A stepper turns this screw through a coupling, and a nut on it moves a capacitor's electrode. The screw itself stays at its height. Count from the top of its thrust bearing.

Down from there: the bearing, bore 7, to 6; a plain bush, bore 6, from 6 to 10; then something must keep the screw from lifting more than 0.2. The nut's M6 × 0.75 thread is 14 long. Its top is at 14.5 in one end position and 18.75 lower in the other, and its mouth is open to 6.5 diameter for the 2 mm above the thread, where the nut ends.

Upward, the coupling has a 6.35 bore, grips 14 mm, and has two set screws at a right angle. Don't rise above 20.

The loads are 165 N down, 310 N up against a stop, 0.4 Nm of torque, and 100 N sideways at the shaft's end. It is greased, at up to 125 °C. 2,000 a year.

Bearing seats and thread must run true to each other, so they are turned in one chucking, from stainless 303, which cuts cleanly.

A collar, 8.2 across and 2 high, rests on the bearing. Below it come a 6.99 seat for the bearing's bore and a 5.98 journal for the bush, which ends at 13.5, inside the nut's open mouth. The thread runs to 47, so the nut is still on it over 13 mm at its lowest.

A 5.7 groove holds a circlip under a 1 mm shim, 0.2 below the bush. 310 N on its shoulder gives 310 / 2.57 = 121 MPa. The sideways load leans the screw on the bush's upper edge, 24 below the shaft's end. From there the bending falls to nothing at the nut, at most 41 further down, and the thread begins 33.5 short of that. So it bends the thread's 5.08 core with at most 100 × 24 × 33.5 / 41 / 12.9 = 152 MPa, and the 165 N add 8. Both stay below the yield of about 200.

The shaft stands 16 free above the collar, enough for the coupling. Two flats at a right angle, 0.4 deep, take its set screws. The end also has a 1.5 slot and a 2.4 cross hole.

The part in build123d (millimetres):

```python
"""Drive screw. Two flats at a right angle take a coupling's set screws; the slot lies between them, the cross hole in one."""

from build123d import *

RELIEF_DEPTH = 0.7
CHAMFER = 0.3
BEARING_BORE = 7
BEARING_H = 6
BUSH_L = 4
SHIM_T = 1
END_PLAY = 0.2
CLIP_GROOVE_D = 5.7
CLIP_GROOVE_W = 0.8
CLIP_T = 0.7
SHAFT_D, SHAFT_H, SHAFT_CHAMFER, SHAFT_R = 6.35, 18, 0.4, 0.5  # takes a 1/4 inch coupling
COLLAR_D, COLLAR_H = 8.2, 2
FLAT_DEPTH = 0.4
SLOT_W = 1.5
SLOT_DEPTH = 2.5
PIN_HOLE = 2.4
PIN_DOWN = 6
STEP_D, STEP_L, STEP_CHAMFER = BEARING_BORE - 0.01, 5, 0.2
SCREW_D = 6
SCREW_L = 47
JOURNAL_D, JOURNAL_L = SCREW_D - 0.02, 13.5  # f7
CLIP_DOWN = BEARING_H + BUSH_L + END_PLAY + SHIM_T + CLIP_T
UP = (Align.CENTER, Align.CENTER, Align.MIN)
DOWN = (Align.CENTER, Align.CENTER, Align.MAX)


def circle(part, d, z):
    """The round edge of that diameter at that height."""
    return part.edges().filter_by(GeomType.CIRCLE).filter_by(lambda e: abs(2 * e.radius - d) + abs(e.arc_center.Z - z) < 0.001)


with BuildPart() as part:
    Cylinder(COLLAR_D / 2, COLLAR_H, align=UP)
    Cylinder(SHAFT_D / 2, SHAFT_H, align=UP)
    fillet(circle(part, SHAFT_D, COLLAR_H), SHAFT_R)
    Cylinder(STEP_D / 2, STEP_L, align=DOWN)
    Cylinder(JOURNAL_D / 2, JOURNAL_L, align=DOWN)
    with Locations((0, 0, -JOURNAL_L)):
        Cylinder(SCREW_D / 2, SCREW_L - JOURNAL_L, align=DOWN)
    with BuildSketch(Plane.XY.offset(-CLIP_DOWN)):
        Circle(SCREW_D / 2)
        Circle(CLIP_GROOVE_D / 2, mode=Mode.SUBTRACT)
    extrude(amount=CLIP_GROOVE_W, mode=Mode.SUBTRACT)
    chamfer(circle(part, SHAFT_D, SHAFT_H), SHAFT_CHAMFER)
    chamfer(circle(part, COLLAR_D, COLLAR_H), CHAMFER)
    chamfer(circle(part, STEP_D, -STEP_L), STEP_CHAMFER)
    chamfer(circle(part, SCREW_D, -SCREW_L), RELIEF_DEPTH)
    with Locations((0, 0, COLLAR_H + SHAFT_R)), PolarLocations(SHAFT_D / 2, 2, angular_range=180):
        Box(2 * FLAT_DEPTH, SHAFT_D, SHAFT_H, align=UP, mode=Mode.SUBTRACT)
    with Locations((0, 0, SHAFT_H)):
        Box(COLLAR_D, SLOT_W, SLOT_DEPTH, rotation=(0, 0, 45), align=DOWN, mode=Mode.SUBTRACT)
    with Locations(Plane((0, 0, SHAFT_H - PIN_DOWN), z_dir=(0, 1, 0))):
        Hole(PIN_HOLE / 2)

result = part.part
```
